A welding torch is carried beside the axis of a robot's last joint, and this piece joins it to the shock sensor there. Datum is the centre of the sensor's front face, Ø23. That face has two M5 threads 12 mm apart across the arm and two reamed Ø3 holes 14 mm apart, square to them. The torch's clamp is 32 mm wide at its foot and 38 mm round the torch; its rear face lies 38 mm ahead, and its foot is centred 56 mm above the axis, with two M5 clearance holes 12 mm apart and two reamed Ø3 holes 24 mm apart, all in one row across. The torch body, Ø25, passes 100 mm above the axis. The wire's tip must return to its place after a torch is exchanged. Allow 50 N in any direction at the tip, 188 mm ahead on the axis. 300 a year, near the arc.

The torch's aim depends on this piece, so it is one solid milled from 6061-T6, without a joint or a bend. Its outline is cut lying down: a leg 16 mm thick rises from the sensor, then an arm 16 mm high reaches forward to the clamp. The top is at 64 mm, well under the torch body.

The width is 32 mm, like the clamp's foot. With 50 N at the tip, the leg sees 50 N × 180 mm = 9 N·m. Its sunk screw holes leave at least 12 mm of the width, so the stress stays below 9,000 / (12 × 16² / 6) = 18 MPa. It is sized for stiffness, not strength.

Screws only hold; pins locate. Each end has two holes for pressed-in Ø3 pins, within 0.01 mm of their places. One of each pair has a shallow Ø5.5 recess for a collared pin with a relieved head, so that small errors in spacing don't jam the joint. Two sunk M5 screws go to the sensor, and two M5 threads take the clamp.

CAD program (CadQuery, mm):

```python
"""Torch bracket. x runs forward along the joint's axis, and z up to the torch; the centre of the sensor's front face lies at x = 180."""

from math import radians, tan
import cadquery as cq

DRILL_POINT = 140
TIGHT = 0.02  # off the hole that a dowel is pressed into
PIN_COLLAR, PIN_COLLAR_T = 2, 1  # a diamond pin's collar: over the shank's diameter, and thick
PIN_RECESS, PIN_RECESS_DEPTH = PIN_COLLAR + 0.5, PIN_COLLAR_T + 0.2

SENSOR_TO = 180
BRACKET_HALF = 16
BRACKET_T = 16
CLAMP_X = 218
CLAMP_Z = 56
TORCH_BRACKET = [
    (SENSOR_TO, -11),
    (SENSOR_TO + BRACKET_T, -11),
    (SENSOR_TO + BRACKET_T, CLAMP_Z - 8),
    (CLAMP_X, CLAMP_Z - 8),
    (CLAMP_X, CLAMP_Z + 8),
    (SENSOR_TO, CLAMP_Z + 8),
]
SMALL_DOWEL, SMALL_DOWEL_SEAT = (3, 8), 5


def drill(*steps):
    """A drill that points down from the origin. steps: diameter, and the depth that it reaches."""
    wall, top = [(0, 0)], 0
    for d, depth in steps:
        wall += [(d / 2, -top), (d / 2, -depth)]
        top = depth
    tip = d / 2 / tan(radians(DRILL_POINT / 2))
    wall.append((0, -top - tip))
    return cq.Workplane("XZ").polyline(wall).close().revolve(360, (0, 0), (0, 1)).val()


def drills(plane, spots, *steps):
    """Like drills at spots on a plane that looks out of the piece."""
    tool = drill(*steps)
    return cq.Workplane(plane).pushPoints(spots).eachpoint(lambda place: tool.moved(place), True)


sensor_face = cq.Plane(origin=(SENSOR_TO, 0, 0), xDir=(0, 0, 1), normal=(-1, 0, 0))
screw_face = cq.Plane(origin=(SENSOR_TO + BRACKET_T, 0, 0), xDir=(0, 1, 0), normal=(1, 0, 0))
clamp_face = cq.Plane(origin=(CLAMP_X, 0, CLAMP_Z), xDir=(0, 1, 0), normal=(1, 0, 0))
side_face = cq.Plane(origin=(SENSOR_TO + BRACKET_T / 2, -BRACKET_HALF, 0), xDir=(1, 0, 0), normal=(0, -1, 0))

bracket = (
    cq.Workplane("XZ")
    .polyline(TORCH_BRACKET)
    .close()
    .extrude(BRACKET_HALF, both=True)
    .edges(cq.selectors.NearestToPointSelector((SENSOR_TO + BRACKET_T, 0, CLAMP_Z - 8)))
    .fillet(5.5)
    .edges("|Y and <Z")
    .fillet(1)
    .edges("|Y and >X")
    .fillet(0.5)
    .edges("|Y and >Z and <X")
    .fillet(8)
)

# Counterbored screw holes to the sensor
bracket = (
    bracket.copyWorkplane(cq.Workplane(screw_face))
    .pushPoints([(-6, 0), (6, 0)])
    .cboreHole(5.5, 10, 6)
)

# M5 threads for the clamp
bracket = bracket.cut(drills(clamp_face, [(-6, 0), (6, 0)], (5, 11), (4.2, 13.4)))

# Dowel holes, reamed
dowel_steps = [(SMALL_DOWEL[0] - TIGHT, SMALL_DOWEL_SEAT), (2.9, SMALL_DOWEL_SEAT + 1)]
bracket = bracket.cut(drills(sensor_face, [(-7, 0), (7, 0)], *dowel_steps))
bracket = bracket.cut(drills(clamp_face, [(-12, 0), (12, 0)], *dowel_steps))

# Recesses that the diamond pins' collars seat in
for face, spot in ((sensor_face, (7, 0)), (clamp_face, (12, 0))):
    bracket = (
        bracket.copyWorkplane(cq.Workplane(face))
        .pushPoints([spot])
        .hole(SMALL_DOWEL[0] + PIN_RECESS, PIN_RECESS_DEPTH)
    )

# Side hole
bracket = bracket.cut(drills(side_face, [(0, 0)], (2.5, 3)))

result = bracket
```
